Between a leg's metal adapter and the sole leaf of a prosthetic foot stands the main spring, bent by 185 N m two million times, by 310 N m once and by 465 N m once, at which it may not break, outdoors and wet. From the floor under the leg's axis, the adapter lies against its front, 10 mm behind the axis, and on its top, 175 mm up, held by two M8 bolts at 145 and 164 mm through a 34 × 39 mm plate behind; the sole leaf lies below, its cheeks 53.4 mm apart, with two M6 bolts 15.4 mm apart that start 74 mm ahead and 15.2 mm up, lean square to a plane rising 17° rearward, and pass 6.5 mm of that leaf to a 30 × 15 mm nut plate 28 mm along. An instep cover needs M4 screw seats on the centreline at 59 mm ahead, 54.5 mm up, and 100.5 mm ahead, 41 mm up, and a rubber bumper presses on the back; we need 1,500 a year.

A spring this deep can't be moulded solid. I use PA6-GF30, 23 mm deep, up to 29 mm in the bend, and 50 to 53 mm wide, cored from behind by six grooves over a 3.5 mm skin, so that no rib is thicker than 6.3 mm.

Plain ribs would see about 61 MPa at 185 N m, over the 60 MPa I allow for lasting load. A crest 3.5 mm high on the five inner ribs would bring it to about 50 MPa, but the single 465 N m asks for more.

It would give such a crest 126 MPa, and moist PA6-GF30 breaks at about 110 MPa in tension; in bending it bears more, but I can't show that this is enough. The five inner ribs therefore rise 8 mm out of the back, which brings the stress in the upper blade down to about 99 MPa, and to about 39 MPa at 185 N m. This crest ends in a flat land for the bolt plate, 7 mm out of the back.

The crest starts about 70 mm up, just above the bumper. The load comes from the forefoot and leans 20° rearward, so about 450 N m of the 465 is left there. A bend 24 mm deep, with a section modulus of about 3,460 mm³, would see about 130 MPa. The bend is therefore up to 29 mm deep, with a radius of 118 mm in front and 95 mm behind. Where the crest starts, this gives about 4,300 mm³ and 105 MPa, the highest stress above the joint and only 5% under what the moist plastic bears; at 185 N m it is about 42 MPa.

The bumper lies against this bend, so I ask its designer to cut its face back by up to 3 mm, and to lower its window as much. In a hard step the heel cup's rim comes up to the crest and its shelf to the bend, so I ask the cup's designer to lower the rim by 7 mm at the back and to end the shelf 2 mm further back. The high land takes up bolt length, so I ask the adapter's designer for M8 bolts 55 mm long, not 50. Their heads stand 4 mm behind the heel, above the shoe.

Soaked blades must bear 465 N m on a test rig before anyone walks on one. If one breaks, the blade must be made deeper where it broke, since a higher crest doesn't help where it only starts, and be tested again.

The M6 holes cut the ribs beside the centre, so the middle rib is 6.3 mm wide. Where the lower M8 hole cuts that rib, a small web just below ties it to its neighbours. The gate is at the tip, so that the fibres run lengthwise, and the holes are drilled later to avoid knit lines. Two bosses take the cover's inserts.

CAD program (CadQuery, mm):

```python
"""Blade."""

import math
import cadquery as cq

THROUGH = 60  # a cut this long to each side passes through the whole foot
DRAFT, FLANK_DRAFT = 1, 0.6
LENGTH = 270
HEIGHT = 194


def slope(y, z, angle):
    """The plane through this place that rises toward the heel by so many degrees."""
    a = math.radians(angle)
    return cq.Plane((0, y, z), (1, 0, 0), (0, -math.sin(a), math.cos(a)))


def offset(plane, distance):
    """The plane so far above this one."""
    return cq.Plane(plane.origin + plane.zDir * distance, plane.xDir, plane.zDir)


def on(plane, along, above=0):
    """(y, z) of a place given in such a plane."""
    place = plane.toWorldCoords((0, along, above))
    return place.y, place.z


def meet(first, second):
    """(y, z) where two such planes meet."""
    return on(first, (second.origin - first.origin).dot(second.zDir) / first.yDir.dot(second.zDir))


ROCKER_Y, ROCKER_R = -155, 160
ROCKER_AXIS = (0, ROCKER_Y, ROCKER_R)


def rocker(angle, above=0):
    """The plane that touches an arc about ROCKER_AXIS, so far above the floor, so many degrees behind its lowest point."""
    return offset(slope(*ROCKER_AXIS[1:], angle), above - ROCKER_R)


def rocker_line(start, end, above, ahead=1, behind=1):
    """The side view of that arc between two angles, carried straight on at both ends."""
    first, last = rocker(start, above), rocker(end, above)
    return [on(first, -ahead), (*meet(first, last), ROCKER_R - above), on(last, behind)]


GROOVE_W = 2.2
RIB_PITCH = 7.7
RIB_DRAFT = 0.75
RIB_ROOT_R = 0.5
BLADE_SKIN = 3.5
END_WALL = 3
BOLT_CLEAR = 8.5
ADAPTER_BOLT_PITCH = 19
ADAPTER_BOLT_MID = 154.5
BACKING_L = 39
JOINT = slope(-74, 15.2, 17)
BLADE_BOLT_CLEAR = 7
SPRING_BOLT_PITCH = 2 * RIB_PITCH
SPRING_GRIP = 28
SOLE_GRIP = 6.5
INSERT_D = 5
INSERT_HOLE_L = 7
INSERT_BOSS_D = 9
LEAD_IN = 0.4
TOE_FLOOR_T, TOE_PLAY = 3.7, 0.1
TONGUE_T = 11.4
TONGUE_FALL = 9  # the top of the sole leaf's tongue falls toward its tip, so that it is evenly stressed
TONGUE_UNDER = TOE_FLOOR_T + TOE_PLAY
TONGUE_TOP = TONGUE_UNDER + TONGUE_T
ARCH_T = 5.6
ARCH_R = 45
ARCH_FALL = slope(-23.5, 12.9, -21)
SADDLE = slope(*on(JOINT, 0, SOLE_GRIP), 11)  # the blade lies in a shallow saddle, which keys it lengthwise
POMMEL = slope(*on(SADDLE, -13), -2)
TAIL_T = 6.5
CUP_TOE, CUP_FLOOR_T = -7, 4
CUP_FLOOR = slope(CUP_TOE, CUP_FLOOR_T, FLANK_DRAFT)
TAIL_TOP = offset(CUP_FLOOR, TAIL_T)
ARCH_TOP = offset(ARCH_FALL, ARCH_T)
SOLE_TOP = [*rocker_line(TONGUE_FALL, 13, TONGUE_TOP, ahead=50)[:2], (*meet(rocker(13, TONGUE_TOP), POMMEL), 30), (*on(POMMEL, 0), 60),
            (*meet(SADDLE, ARCH_TOP), ARCH_R + ARCH_T), (*meet(ARCH_TOP, TAIL_TOP), 45), on(TAIL_TOP, THROUGH)]
BLADE_TOP, BLADE_FRONT, BLADE_W, BLADE_T, BLADE_TIP = 175, 10, 53.5, 23, -127
BLADE_BACK = BLADE_FRONT + BLADE_T
BLADE_CORNER_R, BLADE_EDGE_R, BACK_EDGE_R = 8, 2, 8
BAND_W, BAND_H, BAND_LEAN = 43.5, 4.5, 25
KNEE_Z, KNEE_R, SHANK_LEAN = 134, 20, 22
SHANK = slope(BLADE_FRONT, KNEE_Z, 90 - SHANK_LEAN)
SHANK_BACK, BLADE_FOOT = offset(SHANK, -BLADE_T), offset(JOINT, SPRING_GRIP)
TIP_TAPER, RUN_OUT = slope(*on(BLADE_FOOT, -14), 21), 7  # the foot tapers to its tip, and the rounds run out on it


def shank(z):
    """(y, z) on the straight face below the blade's knee."""
    return meet(SHANK, slope(0, z, 0))


KNEE = [(BLADE_FRONT, BLADE_TOP), (BLADE_FRONT, KNEE_Z, KNEE_R)]
BACK_KNEE = [(BLADE_BACK, BLADE_TOP), (*meet(SHANK_BACK, slope(BLADE_BACK, 0, 90)), 50)]
# These radii make the bend up to 29 mm deep; a larger one in front would run under the nut plate
BEND_FRONT_R, BEND_BACK_R = 118, 95
BLADE_BAND = [*KNEE, (*meet(SHANK, BLADE_FOOT), BEND_FRONT_R), (*on(TIP_TAPER, 0), 60), on(TIP_TAPER, -40)]
BLADE_FACE = [*KNEE, (*meet(SHANK, offset(BLADE_FOOT, -BAND_H)), BEND_FRONT_R), on(BLADE_FOOT, -55, -BAND_H)]
BLADE_REAR = [*BACK_KNEE, (*meet(SHANK_BACK, SADDLE), BEND_BACK_R), on(SADDLE, 0)]
BLADE_ROUNDS = [*BACK_KNEE, (*meet(SHANK_BACK, offset(SADDLE, -RUN_OUT)), BEND_BACK_R), on(SADDLE, -60, -RUN_OUT)]
BLADE_GROOVES = (4.25, 1.5 * RIB_PITCH, 2.5 * RIB_PITCH)
TIE_Z, TIE_T, TIE_H = 138.5, 2.2, 14  # a web ties the middle rib to its neighbours where the adapter's lower bolt cuts it off
# With the deep bend, the crest keeps the back above the joint to about 105 MPa at 465 N m; it starts just above the bumper
CREST_H, LAND_H, CREST_RISE = 8, 7, slope(8, 70, 48)
CREST, LAND_Y = offset(SHANK_BACK, -CREST_H), BLADE_BACK + LAND_H
BLADE_CREST = [(LAND_Y, ADAPTER_BOLT_MID + BACKING_L / 2), (*meet(CREST, slope(LAND_Y, 0, 90)), 40), (*meet(CREST, CREST_RISE), 100), on(CREST_RISE, -3)]
INSTEP_WELLS = [(-100.5, 41), (-59, 54.5)]  # y and z of the instep cover's screw seats


def lean(length, angle=DRAFT):
    return length * math.tan(math.radians(angle))


def trace(sketch, corners):
    """A line through these corners, rounded at those that have a radius."""
    sketch = sketch.moveTo(*corners[0][:2])
    for before, (x, y, *radius), after in zip(corners, corners[1:], corners[2:]):
        if not radius:
            sketch = sketch.lineTo(x, y)
            continue
        r, corner = radius[0], cq.Vector(x, y)
        back = (cq.Vector(*before[:2]) - corner).normalized()
        ahead = (cq.Vector(*after[:2]) - corner).normalized()
        half = back.getAngle(ahead) / 2
        start = corner + back * (r / math.tan(half))
        end = corner + ahead * (r / math.tan(half))
        middle = corner + (back + ahead).normalized() * (r / math.sin(half) - r)
        sketch = sketch.lineTo(start.x, start.y).threePointArc((middle.x, middle.y), (end.x, end.y))
    return sketch.lineTo(*corners[-1][:2])


def between(upper, lower):
    """The outline between two side views that run the same way."""
    return [*upper, *reversed(lower)]


def across(corners, half=THROUGH):
    """An outline of the side view, drawn out to both sides."""
    return trace(cq.Workplane("YZ"), corners).close().extrude(half, both=True)


def up_to(corners, z):
    """All that lies between a side view and the level z."""
    return across([*corners, (corners[-1][0], z), (corners[0][0], z)])


def parallel(corners, distance):
    """The side view so far to the left of this one."""
    ways = [math.atan2(b[1] - a[1], b[0] - a[0]) for a, b in zip(corners, corners[1:])]
    moved = []
    for (y, z, *radius), before, after in zip(corners, [ways[0], *ways], [*ways, ways[-1]]):
        turn = (after - before + math.pi) % math.tau - math.pi
        way, reach = before + turn / 2, distance / math.cos(turn / 2)
        moved.append((y - reach * math.sin(way), z + reach * math.cos(way), *[r - distance * math.copysign(1, turn) for r in radius]))
    return moved


def along(corners, sections):
    """Sections swept along a side view; their y points to the line's left."""
    path = trace(cq.Workplane("YZ"), corners).wire()
    (y, z), (next_y, next_z) = corners[0][:2], corners[1][:2]
    swept = cq.Workplane(cq.Plane((0, y, z), (1, 0, 0), (0, y - next_y, z - next_z)))
    for section in sections:
        swept = trace(swept, section).close()
    return swept.sweep(path, transition="transformed")


def channel(x, y, width, height, angle, *radius):
    """A section that is this wide at its floor, and widens upward."""
    floor, top = width / 2, width / 2 + lean(height, angle)
    return [(x - top, y + height), (x - floor, y, *radius), (x + floor, y, *radius), (x + top, y + height)]


def beyond(plane):
    """All that lies above a plane."""
    return cq.Workplane(plane).rect(4 * LENGTH, 4 * LENGTH).extrude(2 * LENGTH)


def post(diameter, length, angle=DRAFT):
    """A drafted round that hangs from z = 0, where it has this diameter, and widens downward."""
    return cq.Workplane(obj=cq.Solid.makeCone(diameter / 2 + lean(length, angle), diameter / 2, length, cq.Vector(0, 0, -length)))


def seat_hole(diameter, depth):
    """A hole that hangs from z = 0, with a lead-in."""
    r = diameter / 2
    return (
        cq.Workplane("XZ")
        .polyline([(0, LEAD_IN), (0, -depth), (r, -depth), (r, -LEAD_IN), (r + 2 * LEAD_IN, LEAD_IN)])
        .close()
        .revolve(360, (0, 0), (0, 1))
    )


def at_adapter_bolts(y):
    """Places on the adapter's bolts, with z toward the toe."""
    return [cq.Location((0, y, ADAPTER_BOLT_MID + side * ADAPTER_BOLT_PITCH / 2), (1, 0, 0), 90) for side in (1, -1)]


def at_spring_bolts(above):
    """Places on the springs' bolts, so far above the sole spring's underside."""
    return [cq.Location(JOINT) * cq.Location((side * SPRING_BOLT_PITCH / 2, 0, above)) for side in (1, -1)]


def behind(corners):
    """All that lies behind and under a side view of the blade."""
    top, tip = corners[0], corners[-1]
    return across([(top[0], HEIGHT), *corners[1:], (tip[0], -THROUGH), (LENGTH, -THROUGH), (LENGTH, HEIGHT)])


def front_view(*radius):
    """The blade's drafted front view, drawn out lengthwise, with its upper corners rounded if a radius is given."""
    foot, top = BLADE_W / 2, BLADE_W / 2 - lean(BLADE_TOP, FLANK_DRAFT)
    corners = [(-foot, 0), (-top, BLADE_TOP, *radius), (top, BLADE_TOP, *radius), (foot, 0)]
    return trace(cq.Workplane("XZ"), corners).close().extrude(LENGTH, both=True)


def is_back(face):
    normal = face.normalAt()
    return normal.y - normal.z > 0.9


def is_front(face):
    """Whether a face belongs to the blade's front, without its top and tip."""
    normal, center = face.normalAt(), face.Center()
    return abs(normal.x) < 0.01 and normal.z - normal.y > 0.9 and center.z < BLADE_TOP - 1 and center.y > BLADE_TIP


def blade_body():
    """The blade as a solid leaf."""
    body = across(between(BLADE_FACE, BLADE_ROUNDS)).intersect(front_view())
    body = body.faces().filter(is_back).edges().filter(lambda e: abs(e.Center().x) > 1).fillet(BACK_EDGE_R)
    body = body.intersect(front_view(BLADE_CORNER_R))
    body = (
        body.faces().filter(is_front)
        .edges().filter(lambda e: abs(e.Center().x) > 1 or e.Center().z > BLADE_TOP - 0.1)
        .fillet(BLADE_EDGE_R)
    )
    band = channel(0, 0, BAND_W, BAND_H + 1, BAND_LEAN)
    return (
        body.union(along([shank(KNEE_Z - KNEE_R / 2), *BLADE_BAND[2:]], [band]))
        .cut(beyond(slope(BLADE_TIP, 0, 90 - DRAFT)))
        .cut(behind(BLADE_REAR))
        .cut(up_to(SOLE_TOP, -THROUGH))
        .union(across(between(parallel(BLADE_CREST, -2 * CREST_H), BLADE_CREST), BLADE_GROOVES[-1]))
    )


def blade_moulding():
    """The blade before its bolt holes, which are drilled, so that no knit lines lie beside them."""
    sections = [channel(side * x, BLADE_SKIN, GROOVE_W, BLADE_T + CREST_H, RIB_DRAFT, RIB_ROOT_R) for x in BLADE_GROOVES for side in (1, -1)]
    grooves = (
        along(BLADE_BAND, sections)
        .cut(beyond(slope(BLADE_FRONT, BLADE_TOP - END_WALL, DRAFT)))
        .cut(beyond(slope(BLADE_TIP + END_WALL, 0, 90 - DRAFT)))
    )
    tie = (
        cq.Workplane("ZX", origin=(0, BLADE_FRONT + BLADE_SKIN, TIE_Z))
        .rect(TIE_T, 2 * RIB_PITCH)
        .extrude(TIE_H, taper=RIB_DRAFT)
    )
    moulding = blade_body().cut(grooves).union(tie)
    # Two bosses take the inserts of the instep cover's screws
    rear = behind(parallel(BLADE_BAND, BLADE_SKIN / 2))
    # the bosses end within the skin
    for y, seat in INSTEP_WELLS:
        moulding = moulding.union(post(INSERT_BOSS_D, THROUGH / 4).translate((0, y, seat)).cut(rear)) if False else moulding.union(
            post(INSERT_BOSS_D, THROUGH / 4).translate((0, y, seat)).cut(rear))
    for y, seat in INSTEP_WELLS:
        moulding = moulding.cut(seat_hole(INSERT_D, INSERT_HOLE_L).translate((0, y, seat)))
    return moulding


blade = blade_moulding()
for place in at_adapter_bolts(BLADE_FRONT):
    blade = blade.cut(cq.Workplane(obj=seat_hole(BOLT_CLEAR, BLADE_T + LAND_H + 1).val().moved(place)))
for place in at_spring_bolts(SPRING_GRIP):
    blade = blade.cut(cq.Workplane(obj=seat_hole(BLADE_BOLT_CLEAR, SPRING_GRIP).val().moved(place)))

result = blade
```
